Tools bolt to the last link of a six-axis arm. This part is that link, and it also houses a small circuit board. Heights are from the tool face.

- Tool side, ISO 9409-1-50-4-M6: four M6 on a 50 mm circle at 45°, a 6 mm pin on it at 0°, a 31.5 mm recess and a 63 mm register.
- Joint side, at 48 mm: a disc 82.9 mm across with eight M3 screws on a 76.5 mm circle, first at 22.5°, and two 3 mm pins at 0° and 180°.
- A light ring of 83.2 mm bore and 89 mm outside, its lower edge at 43 mm, with two thin wires from inside at 315°.
- A board 67 mm across, at 28 mm, with three M2.5 screws on a 59 mm circle, first at 90°.
- Two M8x1 sockets at 19 mm, at 0° and 180°.
- Load: 20 N m of bending; 60 N m of bending or twist for a moment when a brake closes.
- IP54; 300 a year.

Nearly every face is round and the tool face must run true to the joint, so the part is turned from 6061-T6 bar, 88 mm at its widest.

A closed floor 8 mm thick separates tool and electronics. With the 6 mm register it gives the M6 holes 14 mm of metal; they are drilled 10.5 mm deep and don't break through, which keeps water out. Above the floor the bore is 52 mm, then 68 mm from the board's height up, and the step between is the board's shelf.

The neck of 82.96 mm carries the light ring, and a 2.5 mm hole passes its wires. The joint's disc has no recess here; the two pins locate it.

A socket needs a flat to seal on, so a 24 mm wide flat is milled 5 mm deep on each side. Behind it 13 mm of wall remains for the thread.

The part in build123d (millimetres):

```python
"""Flange body. The tool face lies at z = -53 and the joint face above it at z = -5; the joint's disc is a torque sensor."""

from collections import namedtuple
from dataclasses import dataclass
from math import cos, radians, sin
from build123d import *

HAND = 121
SEAM_6 = 68
GAP = 1  # between two links, closed by a seal
SEAT = 4  # depth of the recess that centres a torque sensor
SLIP = 0.04  # play of a pilot
TIGHT = 0.02  # interference of dowels; bearing rings take half
EDGE = 0.4  # lead-in chamfer of turned pieces
FLANGE_D, FLANGE_BOSS, FLANGE_FLAT, SOCKET_Z = 88, 6, 39, -34
FLANGE_FACE = SEAM_6 - HAND
LIGHT_Z = -10
IO_Z, IO_PCD, IO_D, FLANGE_FLOOR = -25, 59, 67, -39
PCB, POST, BRACKET_H = 1.6, 8, 9
PITCH = {2.5: 0.45, 3: 0.5, 4: 0.7, 5: 0.8, 6: 1, 8: 1.25}
CLEAR = {2.5: 2.7, 3: 3.4, 4: 4.5, 5: 5.5, 6: 6.6, 8: 9}
FRONT = -GAP - SEAT  # the torque sensor's outer face
BALL_W = 7
SEAL_W = 4
PLUG_L = 9
SHIELD_RIM = 1.5
LIP = 2.5
RACE_SEAT = 2
KEEPER_T = 2.5
SHIM = 0.15  # friction shims in the three bolted faces that the gear's torque passes
HUB_L = 5
CODE_T = 1.8
READ_GAP = 1.3
SETTING = 1  # each code ring can slide this far from its place, to be set to the board as built
LUG_ANGLES = [22.5 + 45 * k for k in range(8)]
LEAD_ANGLE = 270
FLANGE_PLUGS = {"control": 150, "light": 315}
Ribbon, Coil = namedtuple("Ribbon", "d cores"), namedtuple("Coil", "ribbon r turns")
POWER = Ribbon(1.2, 6)
CONTROL = Ribbon(0.8, 6)
SENSOR = Ribbon(0.5, 7)
LANES = {"power": 305, "control": 65, "sensor": 185}  # where each passes the grommets
Stack = namedtuple("Stack", "name reader hole pcd code_d track_d pole")
WRIST_STACK = Stack("wrist", 54, 16, 46, 34.5, 27, 1.5)
Socket = namedtuple("Socket", "r angle height aside", defaults=(0, 0))
Stage = namedtuple("Stage", "name d sockets")
WRIST_STAGE = Stage("wrist", 66, {"bore power": Socket(22, 126, 12, 3.8), "bore control": Socket(25.5, 175, 9, 4.9), "sensor": Socket(14, 25, 7), "motor": Socket(26.5, LEAD_ANGLE),
                                  "brake": Socket(27, 235, 7), "side power": Socket(24, 3), "side control": Socket(25, 49)})


@dataclass(frozen=True)
class Drive:
    size: int  # of the strain wave gear
    ratio: int
    stack: Stack
    stage: Stage
    ring_d: float  # toothed ring, gear case and crossed roller bearing
    ring_pcd: float
    ring_w: float
    bolt: int
    tie: int  # the four screws that keep the cartridge together
    dowel: int
    case_w: float
    case_pilot: float
    cup_d: float
    race_bore: float
    race_pcd: float
    race_bolt: int
    race_split: float
    race_w: float
    sensor_d: float
    sensor_t: float
    lug_pcd: float
    lug: int
    throat: float  # bore of the link that the sensor is screwed to
    hub_d: float
    hub_pcd: float
    spoke_w: float
    slit_w: float
    amp_r: float
    flange_t: float
    bulkhead_t: float
    notch: float  # depth of the leads' way through the bulkhead, which is 2 wider than that
    stator_d: float
    stator_bore: float
    stator_l: float
    turns: float
    motor_d: float
    journal: float
    snap: tuple  # the SW snap ring for this journal: thickness, radial width, groove diameter
    seal_d: float
    shaft_bore: float
    flat: float
    tube_d: float
    tube_seal: tuple  # outer diameter, width
    bush_d: float
    brake_l: float
    brake_pcd: float
    coils: tuple  # of the power, control and sensor leads
    phase_d: float  # a core of the motor's lead
    screws: tuple  # lengths: lug, hub, race, tie, mount
    motor: str
    brake: str
    grams: tuple  # stator core, winding, rotor, brake magnet
    torque: tuple  # N m: lasting (motor x ratio x 0.75, or the gear's own limit if lower) and the controller's peak
    second_row: float = 0  # what a second row of rollers adds to the bearing; all behind it moves back by as much

    label = property(lambda d: f"{d.size} long" if d.second_row else f"{d.size}")
    sensor_back = property(lambda d: FRONT + d.sensor_t)
    race_front = property(lambda d: d.sensor_back - RACE_SEAT)
    race_z = property(lambda d: d.sensor_back + 1)
    case_z = property(lambda d: d.race_z + d.race_w + d.second_row)
    hub_back = property(lambda d: d.case_z - 6)
    ring_z = property(lambda d: d.case_z + d.case_w)
    flange_z = property(lambda d: d.ring_z + d.ring_w)
    bulkhead_z = property(lambda d: d.flange_z + d.flange_t)
    flange_front = property(lambda d: d.flange_z + SHIM)
    flange_back = property(lambda d: d.bulkhead_z - SHIM)
    bulkhead_back = property(lambda d: d.bulkhead_z + d.bulkhead_t)
    tie_seat = property(lambda d: d.flange_back - d.tie - 0.3)
    seal_z = property(lambda d: d.flange_z - LIP)
    cam_z = property(lambda d: d.ring_z + 1)
    cam_back = property(lambda d: d.seal_z - 1)
    nose_z = property(lambda d: d.cam_z - HUB_L)
    tube_seal_z = property(lambda d: d.nose_z - 1 - d.tube_seal[1])
    ball_z = property(lambda d: d.seal_z + SEAL_W + 2)
    floor_z = property(lambda d: d.ball_z + BALL_W)
    stator_z = property(lambda d: d.floor_z + KEEPER_T + 1 + d.turns)
    plug_z = property(lambda d: d.stator_z + d.stator_l + d.turns + 2)
    lead_z = property(lambda d: d.plug_z - 4)
    brake_z = property(lambda d: d.plug_z + PLUG_L + SHIELD_RIM)
    brake_back = property(lambda d: d.brake_z + d.brake_l)
    reader_z = property(lambda d: d.brake_back + POST)
    motor_code_z = property(lambda d: d.reader_z - READ_GAP - CODE_T)
    shaft_end = property(lambda d: d.motor_code_z - SETTING)
    code_z = property(lambda d: d.reader_z + PCB + READ_GAP)
    board_z = property(lambda d: d.reader_z + PCB + POST)
    board_top = property(lambda d: d.board_z + PCB)
    grommet_z = property(lambda d: d.board_top + BRACKET_H - GROMMET_L)
    coil = property(lambda d: dict(zip(LANES, d.coils)))
    ball_d = property(lambda d: d.journal + 12)
    end_d = property(lambda d: d.journal - 1)
    rotor_bore = property(lambda d: d.journal + 2)
    pilot = property(lambda d: d.motor_d + 1)
    hub_bolt = property(lambda d: d.bolt + 1)
    tube_seat = property(lambda d: d.tube_d - 1)
    tube_bore = property(lambda d: d.tube_d - 3)


SMALL = Drive(size=20, ratio=120, stack=WRIST_STACK, stage=WRIST_STAGE, ring_d=70, ring_pcd=62, ring_w=12, bolt=3, tie=3, dowel=3, case_w=10.5, case_pilot=56, cup_d=51,
              race_bore=38, race_pcd=45, race_bolt=3, race_split=53, race_w=11, sensor_d=83, sensor_t=8, lug_pcd=76.5, lug=3, throat=68, hub_d=32, hub_pcd=23.5,
              spoke_w=10, slit_w=3.4, amp_r=28.5, flange_t=6, bulkhead_t=6, notch=7, stator_d=50, stator_bore=33, stator_l=22, turns=3, motor_d=55,
              journal=20, snap=(1.2, 1.75, 19.2), seal_d=26, shaft_bore=15, flat=0.6, tube_d=14, tube_seal=(20, 3), bush_d=16, brake_l=14, brake_pcd=42, phase_d=1.2,
              coils=(Coil(POWER, 4.3, 13), Coil(CONTROL, 2.8, 20), Coil(SENSOR, 1.9, 29)),
              screws=(14, 20, 16, 30, 40), motor="48 V 200 W 0.44 Nm, peak 1.3 Nm", brake="48 V 0.5 Nm", grams=(120, 65, 67, 130), torque=(39, 50))
DOWEL_L = 10
GROMMET_L = 5
Z = Vector(0, 0, 1)


def frame(origin, z, x=None):
    return Location(Plane(origin, x_dir=x, z_dir=z))


def polar(r, angle, z=0):
    return Vector(r * cos(radians(angle)), r * sin(radians(angle)), z)


def circle_of(pcd, angles, z=0):
    return [polar(pcd / 2, a, z) for a in angles]


Steps = namedtuple("Steps", "outer inner end")


def contour(steps, edge=EDGE):
    """(radius, z) round the half section, every outer corner chamfered."""
    def side(rows):
        ends = [z for _, z in rows[1:]] + [steps.end]
        return [Vector(d / 2, z) for (d, start), end in zip(rows, ends) for z in (start, end)]
    corners, points = side(steps.outer) + side(steps.inner)[::-1], []
    for before, at, after in zip(corners[-1:] + corners, corners, corners[1:] + corners[:1]):
        a, b = at - before, after - at
        c = min(edge, 0.4 * a.length, 0.4 * b.length)
        points += [at - a.normalized() * c, at + b.normalized() * c] if c and at.X and a.cross(b).Z > 0 else [at]
    return [(p.X, p.Y) for p in points]


def section(points):
    with BuildSketch(Plane.XZ) as half:
        with BuildLine():
            Polyline(*points, close=True)
        make_face()
    return half.sketch


Drilling = namedtuple("Drilling", "at along d depth tap length sink ream flat pitch", defaults=(0, 0, 0, 0, False, 0))


def tapped(at, along, m, thread, pitch=0):
    pitch = pitch or PITCH[m]
    return Drilling(at, along, round(m - pitch, 2), thread + 2.5 * pitch, m, thread, pitch=pitch)


def reamed(at, along, d, depth):
    return Drilling(at, along, round(d) - 0.2, depth + 0.7, length=depth, ream=d)


def cutters(holes):
    solids = []
    for h in holes:
        r, sized = h.d / 2, (h.tap or h.ream) / 2
        wall = [(sized, -0.6), (sized, h.length), (r, h.length)] if sized else [(r, -0.6)]
        if h.sink:
            wall = [(h.sink / 2 + 0.6, -0.6), (r, h.sink / 2 - r)]
        with BuildPart() as cutter:
            revolve(section([(0, -0.6), *wall, (r, h.depth), (0, h.depth)]), Axis.Z)
        solids.append(frame(h.at, h.along) * cutter.part)
    return solids


def seat_holes(d, dowels=(0,)):
    """In the link that a torque sensor is screwed to."""
    depth = d.screws[0] - d.sensor_t + 1.5 * PITCH[d.lug]
    return ([tapped(p, -Z, d.lug, depth) for p in circle_of(d.lug_pcd, LUG_ANGLES, FRONT)]
            + [reamed(p, -Z, d.dowel - TIGHT, DOWEL_L / 2) for p in circle_of(d.lug_pcd, dowels, FRONT)])


Board = namedtuple("Board", "d hole screws screw_d pegs", defaults=((),))
FLANGE_BOARD = Board(IO_D, 12, circle_of(IO_PCD, (90, 210, 330)), CLEAR[2.5])
TOOL_PCD, TOOL_RECESS, TOOL_REGISTER, TOOL_ANGLES = 50, 31.5, 63, (45, 135, 225, 315)
FLANGE_STEPS = Steps([(TOOL_REGISTER, FLANGE_FACE), (FLANGE_D, FLANGE_FACE + FLANGE_BOSS), (SMALL.sensor_d - SLIP, LIGHT_Z)],
                     [(TOOL_RECESS, FLANGE_FACE), (0, FLANGE_FACE + 6), (IO_PCD - 7, FLANGE_FLOOR), (SMALL.throat, IO_Z)], FRONT)
STRIP_Z = -7.3
NICHE_W, NICHE_Z = 24, -22  # milled flats round the two tool sockets


def tool_holes():
    return [tapped(p, Z, 6, 8) for p in circle_of(TOOL_PCD, TOOL_ANGLES, FLANGE_FACE)] + [reamed(polar(TOOL_PCD / 2, 0, FLANGE_FACE), Z, 6, 6)]


def flange_top_holes():
    return seat_holes(SMALL, (0, 180)) + [tapped(p + Z * IO_Z, -Z, 2.5, 5.5) for p in FLANGE_BOARD.screws]


def socket_holes():
    return [tapped(polar(FLANGE_FLAT, a, SOCKET_Z), polar(-1, a), 8, 16, 1) for a in (0, 180)]


def lamp_holes():
    """The way for the LED strip's two wires."""
    return [Drilling(polar(SMALL.sensor_d / 2, FLANGE_PLUGS["light"], STRIP_Z), polar(-1, FLANGE_PLUGS["light"]), 2.5, 9)]


def niche(side, inset=0):
    with BuildSketch(Plane.YZ.offset(side * FLANGE_FLAT)) as flat:
        with Locations((0, NICHE_Z - 20)):
            RectangleRounded(NICHE_W - 2 * inset, 40 - 2 * inset, max(4.5 - inset, 0.5))
    return flat.sketch


with BuildPart() as flange:
    revolve(section(contour(FLANGE_STEPS, 0.8)), Axis.Z)
    for side in (1, -1):
        extrude(niche(side), side * 6, mode=Mode.SUBTRACT)
    add(cutters(tool_holes() + flange_top_holes() + socket_holes() + lamp_holes()), mode=Mode.SUBTRACT)

result = flange.part
```
